- Passes a caster's swivel angle up through a hollow kingpin to a magnetic sensor at its top.
- Datum: the top of the caster's stem, which turns. It has an M4 thread down its axis, with at least 8 mm to be used.
- Kingpin: fixed tube, 25.4 mm bore, its top 1,032.5 mm above the datum. A plastic guide there has a 4.2 mm bore.
- Magnet: 6 mm across, 3 mm thick, glued on the upper end with its underside 1,040.5 mm above the datum.
- Load: only the guide's friction, about 5 N mm.
- Error from twist below 0.5°. The magnet's field must not be disturbed.
- Damp air. Twenty a year.

Almost no torque passes here, so stiffness over a metre of length decides, and a 4 mm rod is enough. With 5 N mm it twists by 5 x 1,048 / (75,000 x 25.1) = 0.003 rad, or 0.16°.

The rod is cut from drawn 4 mm stock to 1,048.5 mm: 8 mm in the stem and 1,040.5 mm above it. Since its diameter is that of the M4 thread, the foot is threaded straight onto the rod, with no turning down and no separate fitting. Medium thread locker holds it at its height, since the thread tightens against no shoulder and the guide's friction could otherwise turn the rod in the stem. The drawn surface runs in the plastic guide as it is.

Drawing leaves 304 stainless slightly magnetic, but the rod is round, lies on the magnet's axis and turns with it, so it doesn't shift the angle of the magnet's field. Nor does it rust inside the closed tube. The upper end stays flat for the glue.

The model, in build123d:

```python
"""Sensor rod. z = 0 is its lower end, 8 mm below the top of the caster's stem."""

from build123d import *

REAR_KING_TOP = 1886
SWIVEL_TOP = 838
SWIVEL_H = 38.1
SWIVEL_W = 15
RING_T = 1.75
SWIVEL_DEPTH = (SWIVEL_H - RING_T) / 2
STEM_THREAD = 19
SENSOR_ROD = 4
SENSOR_ROD_SEAT = 8
ON_FOOT = (Align.CENTER, Align.CENTER, Align.MIN)
CONE_TOP = SWIVEL_TOP - SWIVEL_DEPTH + SWIVEL_W
STEM_END = CONE_TOP - 0.3  # the stem's thick part ends 0.3 below the top of its upper bearing, so that the stem's nut presses on the bearing
SENSOR_ROD_FOOT, SENSOR_ROD_TOP = STEM_END + STEM_THREAD - SENSOR_ROD_SEAT, REAR_KING_TOP + 8

with BuildPart() as part:
    Cylinder(SENSOR_ROD / 2, SENSOR_ROD_TOP - SENSOR_ROD_FOOT, align=ON_FOOT)

result = part.part
```
